- Dark panel round eight keys on the face of a toy's remote control.
- Depths are from the shell's front face, heights from the remote's foot.
- Shell: 1.5 mm thick, with a keyhole-shaped opening. Its circle is 34 mm across, centred at 72.5 mm; its stem is 16.4 mm wide and ends at 29.5 mm with corners of 7.2 mm radius.
- Keys in the circle: one of 8.2 mm in the middle, and four sectors between 7 and 12.1 mm radius. In the stem: three of 6.2 mm, at 52, 43.7 and 35.4 mm.
- The keys travel 0.65 mm and must never stick.
- The four sectors and the three stem keys spring on a carrier. Its front face lies at a depth of 2.9 mm, and is supported from behind.
- The middle key is loose, and only the panel keeps it in. The key's shoulder is 10.5 mm across, and its front lies at a depth of 1.23 mm.
- Children press hard, up to 110 N, and pick at edges.
- 100,000 a year.

Picked edges rule out a panel glued on from the front, so this one goes in from behind and is trapped. A flange 1.2 mm wide runs all round it behind the shell. It is 1.3 mm thick and fills the space between shell and key carrier with 0.05 mm on each side, so it needs neither screw nor glue, and a hard press goes straight into the supported carrier.

The panel itself fits the opening with 0.1 mm all round and stands 0.4 mm proud of the shell. Its face is 1.6 mm thick, and behind it the middle is open, so that only the rim reaches back to the flange.

The centre key has 0.25 mm of play in its hole and the other seven about 0.4 mm, which keeps them free. The centre key's shoulder can't pass its 8.7 mm hole, and sits 0.03 mm behind the panel's face wall.

I mould it in black ABS. A separate dark piece gives the contrast without masking and spraying the shell.

The part in CadQuery (millimetres):

```python
"""Remote inlay. z is the height from the remote's foot; y runs into the remote, with the shell's front face at y = -9."""

import math
import cadquery as cq

WALL = 1.5
REMOTE_FRONT = -9
REMOTE_PAD_Z, REMOTE_KEYS = 72.5, dict(centre=4.1, inner=7, outer=12.1, spoke=2)
ROUND_KEYS, ROUND_KEY_R = [52 - 8.3 * k for k in range(3)], 3.1
INLAY_R, INLAY_STEM, INLAY_END, INLAY_FLANGE = 17, 8.2, 29.5, 1.2
REMOTE_WEB = -6.1
KEY_GAP = 0.35


def keyhole(inset, start, end):
    bottom = INLAY_END + inset
    stem = (
        cq.Workplane("XZ", origin=(0, start, 0))
        .center(0, (bottom + REMOTE_PAD_Z) / 2)
        .rect(2 * (INLAY_STEM - inset), REMOTE_PAD_Z - bottom)
        .extrude(start - end)
        .edges("|Y and <Z")
        .fillet(INLAY_STEM - 1 - inset)
    )
    disc = cq.Workplane("XZ", origin=(0, start, REMOTE_PAD_Z)).circle(INLAY_R - inset).extrude(start - end)
    return stem.union(disc)


def key_arc(r, gap):
    """The upper corner and the middle of a sector key's arc, with the arc's two chords moved outward by gap."""
    half = (math.pi / 4 - math.asin(REMOTE_KEYS["spoke"] / r)) / 2
    side = REMOTE_KEYS["spoke"] - KEY_GAP
    lean = math.pi / 4 - half
    along = (r * math.cos(half) + gap - side * math.sin(lean)) / math.cos(lean)
    corner = ((along + side) / math.sqrt(2), (along - side) / math.sqrt(2))
    return corner, (r + gap / math.cos(half), 0)


inner, face = REMOTE_FRONT + WALL + 0.05, REMOTE_FRONT - 0.4
depth = inner - face + 1

inlay = (
    keyhole(0.1, inner, face)
    .union(keyhole(-INLAY_FLANGE, inner, REMOTE_WEB - 0.05))
    .cut(keyhole(1.6, face + 1.6, 0))
)

# centre key and round keys
inlay = inlay.cut(
    cq.Workplane("XZ", origin=(0, inner, REMOTE_PAD_Z)).circle(REMOTE_KEYS["centre"] + 0.25).extrude(depth)
).cut(
    cq.Workplane("XZ", origin=(0, inner, 0))
    .pushPoints([(0, z) for z in ROUND_KEYS])
    .circle(ROUND_KEY_R + KEY_GAP)
    .extrude(depth)
)

# the four sector keys round the centre key
(xo, zo), outer_middle = key_arc(REMOTE_KEYS["outer"], KEY_GAP)
(xi, zi), inner_middle = key_arc(REMOTE_KEYS["inner"], -KEY_GAP)
sector = (
    cq.Workplane("XZ", origin=(0, inner, REMOTE_PAD_Z))
    .moveTo(xo, -zo)
    .threePointArc(outer_middle, (xo, zo))
    .lineTo(xi, zi)
    .threePointArc(inner_middle, (xi, -zi))
    .close()
    .extrude(depth)
)
for turn in (0, 90, 180, 270):
    inlay = inlay.cut(sector.rotate((0, 0, REMOTE_PAD_Z), (0, 1, REMOTE_PAD_Z), turn))

result = inlay
```
